At the tip of each arm of a flying crane, this part carries an engine below it and a rotor's gearbox above it. Datum: rotor axis, x outward along the arm.
- Engine flange, 175 mm across, with a 127.94 mm spigot 2 mm high; gearbox flange, 174 mm, with a 127.94 mm spigot 3 mm high. The two must share one axis. Eight M5 screws on radius 80, the first at 22.5°, pass from gearbox to engine.
- Four 22 mm posts with M8 threads at (±88, ±88) lead to a second plate 152 mm below.
- Two arm clamps, 170 wide and 15 thick, at x −124 and −248, with M8 bolts at y ±73. An M6 screw at (−124, 0) clocks the arm.
- Loads: 3.08 kN of lift, 417 N m about the axis.
- Exhaust leaves sideways 8 mm below the underside.
- Forty a year.

Engine and gearbox have to share one axis, so a single 128 mm bore centres both spigots. They need 2 + 3 mm of depth, and a 6 mm plate keeps them 1 mm apart.

The outline follows the load. It is broad round the flanges and posts, then narrows to a tail as wide as the clamps. The posts and the lower plate share the lift. This plate could not take all of it for long: the lift acts at the rotor axis, 116.5 mm from the clamp's face, so the bending there would be 3,080 × 0.1165 = 359 N m, or some 352 MPa in a section of 170 × 6. 7075-T6 yields at about 500 MPa, but bears only some 160 MPa over many millions of cycles. So the plate depends on the posts and the lower plate, and I have not worked out how much they take off it. Before the first flight, one cage must be pulled up at the rotor axis with 3.08 kN, and the strain read at the clamp's face, beside the window and at the posts. A 70 × 90 mm window between the clamps saves mass.

I cut the plate from 7075-T6 by laser and then bore the centre, because a laser edge is not true enough for a spigot. The exhaust passes close under the rim, and 7075 softens with heat, so the plate's temperature must be measured on the first engine run.

The part in CadQuery (millimetres):

```python
"""Upper cage plate."""

from math import cos, radians, sin
import cadquery as cq

REACH = 2060  # body axis to rotor axis
CLEAR = {3: 3.4, 4: 4.5, 5: 5.5, 6: 6.6, 8: 9}
CLAMP_W = 170
CLAMP_BOLT_Y = 73
TIP_CLAMPS = (1812, 1936)
CAGE_T, CAGE_FRONT, CAGE_SIDE, CAGE_CORNER = 6, 104, 116, 13
CAGE_TAIL = TIP_CLAMPS[0] - REACH - 10
CAGE_WINDOW = (70, 90, 8)
POST_XY = 88
POSTS = [(x, y) for x in (POST_XY, -POST_XY) for y in (POST_XY, -POST_XY)]
TIP_BOLTS = [(x - REACH, y) for x in TIP_CLAMPS for y in (CLAMP_BOLT_Y, -CLAMP_BOLT_Y)]
TIP_LOCK = (TIP_CLAMPS[1] - REACH, 0)
PILOT_D = 128
HOUSING_SCREWS = 8
HOUSING_SCREW_R = 80


def polar(radius, angles):
    return [(radius * cos(radians(a)), radius * sin(radians(a))) for a in angles]


def spaced(count, first=0):
    return [first + k * 360 / count for k in range(count)]


HOUSING_HOLES = polar(HOUSING_SCREW_R, spaced(HOUSING_SCREWS, 22.5))


def cage_outline():
    corner = POST_XY + CAGE_CORNER
    return (
        cq.Sketch()
        .arc((corner, corner - 4), (0, CAGE_SIDE), (-corner, corner - 4))
        .segment((-corner, corner - 4), (-corner, CLAMP_W / 2))
        .segment((-corner, CLAMP_W / 2), (CAGE_TAIL, CLAMP_W / 2))
        .segment((CAGE_TAIL, CLAMP_W / 2), (CAGE_TAIL, -CLAMP_W / 2))
        .segment((CAGE_TAIL, -CLAMP_W / 2), (-corner, -CLAMP_W / 2))
        .segment((-corner, -CLAMP_W / 2), (-corner, 4 - corner))
        .arc((-corner, 4 - corner), (0, -CAGE_SIDE), (corner, 4 - corner))
        .arc((corner, 4 - corner), (CAGE_FRONT, 0), (corner, corner - 4))
        .assemble()
        .vertices(">X")
        .fillet(CAGE_CORNER - 2)
        .reset()
        .vertices(cq.selectors.BoxSelector((CAGE_TAIL - 1, -CAGE_SIDE, -1), (-1, CAGE_SIDE, 1)))
        .fillet(4)
        .reset()
    )


window = (
    cq.Workplane("XY", origin=((TIP_CLAMPS[0] + TIP_CLAMPS[1]) / 2 - REACH, 0, 0))
    .rect(CAGE_WINDOW[0], CAGE_WINDOW[1])
    .extrude(CAGE_T)
    .edges("|Z")
    .fillet(CAGE_WINDOW[2])
)

plate = cq.Workplane("XY").placeSketch(cage_outline()).extrude(CAGE_T).cut(window)
for size, places in (
    (CLEAR[8], POSTS + TIP_BOLTS),
    (PILOT_D, [(0, 0)]),
    (CLEAR[5], HOUSING_HOLES),
    (CLEAR[6], [TIP_LOCK]),
):
    plate = plate.faces(">Z").workplane(origin=(0, 0, 0)).pushPoints(places).hole(size)

result = plate
```
